Two small water tanks in a cleaning robot share one lid design, 400,000 lids a year. One tank holds clean water and stays in; the other collects dirty water, and the owner lifts it out by its lid, empties and rinses it. Full, it weighs a little over 1 N.

Datum: middle of the tank's upper edge, z up. The tank is polypropylene, 63 x 37 mm outside with 5 mm corners, and 59.8 x 33.8 mm inside.

- A rubber bung with a hose goes into the lid at (0, -2). Its plug is 26.5 mm across and its flange 29.9 mm. The hose, 4 mm thick, leaves it sideways with its middle at z = 6.7, turned 25 degrees toward -y: to +x on the clean tank, to -x on the dirty one. Rinsing is done through this mouth.
- A deck lies over the clean tank at z = 10 and should keep it from jumping off its pegs. Over the dirty tank the deck is open.
- Pumps fill and empty the tanks, so air must get in and out.

The joint to the tank has to stay tight for life.

A joint that is tight for life means welding, and polypropylene welds only to itself, so the lid is moulded in PP too.

It is a 2 mm plate with the tank's outline. A rim under it, 1.5 mm deep, fits the tank's inside with 0.1 mm of play and centres the lid for the weld.

The mouth is 26 mm across, so the bung's plug is squeezed by 0.5 mm, and it is wide enough to rinse through. A 1.2 mm hole near one corner lets air pass.

Two upright fins do both remaining jobs. They stand 36 mm apart, almost 3 mm clear of the bung's flange on each side, and are 14 mm long and 7.9 mm high: a grip for thumb and finger on the dirty tank. On the clean tank they end 0.1 mm under the deck, which holds the tank down on its pegs without any fastener.

The model, in FreeCAD:

```python
"""Tank lid. Two fins are the dirty tank's grip; on the clean tank they end just under the deck, which keeps it on its pegs."""

import math
import FreeCAD as App
import Part
from FreeCAD import Vector

LEFT, RIGHT = 1, -1
SIDES = (LEFT, RIGHT)
THIN = 2.0
RIB = 1.6
LEAD_IN = 0.3
RIM_Z = 27
DECK_Z = 83
TANK_W = 63
TANK_D = 37
TANK_H = 46
TANK_WALL = 1.6
BUNG_AT = (0, -2)
BUNG_R = 13


def panel(w, h, r, a, b):
    """A plate centred on Z, from z = a up to z = b, with its upright edges rounded."""
    box = Part.makeBox(w, h, b - a, Vector(-w / 2, -h / 2, a))
    return box.makeFillet(r, [e for e in box.Edges if e.BoundBox.ZLength > (b - a) / 2])


def fin(w, h, x, y, a, b, lean):
    """An upright rib from z = a to z = b, narrowing by lean degrees on all four sides."""
    off = (b - a) * math.tan(math.radians(lean))
    # a wedge narrows along Y, so it is stood up afterwards
    wedge = Part.makeWedge(-w / 2, 0, -h / 2, -h / 2 + off, -w / 2 + off,
                           w / 2, b - a, h / 2, h / 2 - off, w / 2 - off)
    wedge.Placement = App.Placement(Vector(x, y, a), App.Rotation(Vector(1, 0, 0), 90))
    return wedge


lid = panel(TANK_W, TANK_D, 5, 0, THIN)
rim = panel(TANK_W - 2 * TANK_WALL - 0.1, TANK_D - 2 * TANK_WALL - 0.1, 3.4, -1.5, 0)
rim = rim.cut(panel(TANK_W - 6, TANK_D - 6, 2, -1.5, 0))
fins = [fin(RIB, 14, s * 18, 9.5, THIN, DECK_Z - RIM_Z - TANK_H - 0.1, 1) for s in SIDES]
body = lid.multiFuse([rim] + fins).removeSplitter()

# rinsing mouth and vent
mouth = Part.makeCylinder(BUNG_R, THIN, Vector(*BUNG_AT, 0))
lead_in = Part.makeCone(BUNG_R, BUNG_R + LEAD_IN, LEAD_IN, Vector(*BUNG_AT, THIN - LEAD_IN))
vent = Part.makeCylinder(0.6, THIN, Vector(24, 10, 0))

result = body.cut(mouth).cut(lead_in).cut(vent).removeSplitter()
Part.show(result)
```
